- Connects one end of a row of three AA cells to a soldered lead, in a battery toy.
- Datum: inner face of the bay's floor, on the cell's axis line.
- The bay's end wall has a slot 12 mm wide and 0.5 mm deep behind a 10 mm opening. It is open toward the door, 14.9 mm above the floor.
- The cell's axis lies 7.5 mm above the floor.
- One contact of each pair meets the cell's nub. The other carries a soldered coil spring, 4.5 mm outside, 0.45 mm wire.
- The floor is 1.6 mm thick, notched 3.4 mm wide on the axis line and again 4.5 mm to one side. Behind the floor, a recess 3.4 mm wide and 0.4 mm deep runs from the middle notch under the cell, to 3.7 mm from the slot's back; 1.2 mm of floor remains there. The lead is soldered behind the floor.
- Current: 0.5 A, 1 A at starts. It must stay put while cells are changed.
- 400,000 a year, the same piece at both poles.

A plate 12 mm wide and 13.5 mm high slides into the slot from the door side. Steel strip of 0.4 mm, stamped and nickel plated, is stiff enough, solders well and suits this number.

One dimple serves both poles. It rises 0.6 mm toward the cell and is 2.2 mm across at its top, where it meets the nub. At its root it measures 3.4 mm, which centres the spring's 3.6 mm inside.

The slot is open toward the door, so something must stop the plate from coming out with the cells. A tab 3 mm wide passes through the floor's middle notch and is bent over behind it by 2.5 mm.

The lead has a lug of its own, 3 x 6 mm, through the side notch. It stands 4.4 mm clear of the floor, which keeps the iron off the plastic, and has a 1.2 mm eye. Beside the eye 0.72 mm² of steel remains, ample for 1 A over so short a length.

CAD program (build123d, mm):

```python
"""End contact, lying on its back: y counts up from the bay's floor, z from the slot's back toward the cell."""

import math
from build123d import *

CELL_PITCH = 14.7
CELL_Y = 17.1
BAY_FLOOR = 9.6
BAY_WALL = 1.6
CONTACT_T, CONTACT_W, CONTACT_H = 0.4, 12, 13.5
LUG_W, LUG_L, LUG_EYE = 3, 6, 1.2
LUG_X, EYE_Y = (CONTACT_W - LUG_W) / 2, LUG_W / 2 - LUG_L
CLINCH_L, CLINCH_R = 2.5, 0.3  # a tab, as wide as the lug, that is bent over behind the bay's floor
DIMPLE_D, DIMPLE_H = 2.2, 0.6  # meets a cell's nub, or centres a spring


def figure(*outlines):
    """Polygons, with a radius at each corner that names one."""
    faces = []
    for points in outlines:
        with BuildSketch() as one:
            Polygon(*(p[:2] for p in points), align=None)
            for x, y, radius in (p for p in points if len(p) > 2):
                fillet(one.vertices().sort_by_distance((x, y, 0))[0], radius)
        faces.append(one.sketch)
    with BuildSketch() as sketch:
        add(faces)
    return sketch.sketch


def oblong(x0, x1, y0, y1, radius=0):
    return figure([(x, y, radius) if radius else (x, y) for x, y in ((x0, y0), (x1, y0), (x1, y1), (x0, y1))])


def peg(d, root, tip, draft=0):
    """A pin that is d across at its tip and thickens toward its root."""
    way = Vector(tip) - Vector(root)
    plane = Plane(root, z_dir=way)
    plane = Plane(root, plane.x_dir * 0.8 + plane.y_dir * 0.6, way)
    if draft:
        return Solid.make_cone(d / 2 + way.length * math.tan(math.radians(draft)), d / 2, way.length, plane)
    return Solid.make_cylinder(d / 2, way.length, plane)


BRIDGE_DIMPLES, END_DIMPLES = [[(x, CELL_Y - BAY_FLOOR) for x in places] for places in ((-CELL_PITCH / 2, CELL_PITCH / 2), (0,))]
CLINCH_ROOT = BAY_WALL - CONTACT_T - CLINCH_R
CLINCH_FLAT = CLINCH_ROOT + math.pi / 2 * (CLINCH_R + CONTACT_T / 2) + CLINCH_L


def contact_outline(dimples, tab=CLINCH_FLAT):
    """A contact in the flat, with a tab under each dimple. An end contact also has a solder lug, which stands well clear of the bay's floor."""
    half, w = CONTACT_W / 2 + dimples[-1][0], LUG_W / 2
    corner = [(-half, -LUG_L, 1), (LUG_W - half, -LUG_L, 1), (LUG_W - half, 0, 0.3)] if len(dimples) == 1 else [(-half, 0, 1)]
    tabs = [point for x, _ in dimples for point in ((x - w, 0, 0.2), (x - w, -tab), (x + w, -tab), (x + w, 0, 0.2))]
    return [*corner, *tabs, (half, 0, 1), (half, CONTACT_H, 1), (-half, CONTACT_H, 1)]


def contact_eyes(dimples):
    return [(-LUG_X, EYE_Y)] if len(dimples) == 1 else []


dimples = END_DIMPLES
clinched = True

with BuildPart() as part:
    with BuildSketch():
        add(figure(contact_outline(dimples, CLINCH_ROOT if clinched else CLINCH_FLAT)))
        for eye in contact_eyes(dimples):
            with Locations(eye):
                Circle(LUG_EYE / 2, mode=Mode.SUBTRACT)
    extrude(amount=CONTACT_T)
    for base, mode in ((CONTACT_T, Mode.ADD), (0, Mode.SUBTRACT)):
        add([peg(DIMPLE_D, (x, y, base), (x, y, base + DIMPLE_H), 45) for x, y in dimples], mode=mode)
    if clinched:
        bend = CONTACT_T + CLINCH_R
        with BuildSketch(*(Plane.YZ.offset(x) for x, _ in dimples)):
            with Locations((-CLINCH_ROOT, bend)):
                Circle(bend)
                Circle(CLINCH_R, mode=Mode.SUBTRACT)
                Rectangle(bend, bend, align=Align.MAX, mode=Mode.INTERSECT)
            add(oblong(-BAY_WALL, CONTACT_T - BAY_WALL, bend, bend + CLINCH_L))
        extrude(amount=LUG_W / 2, both=True)

result = part.part
```
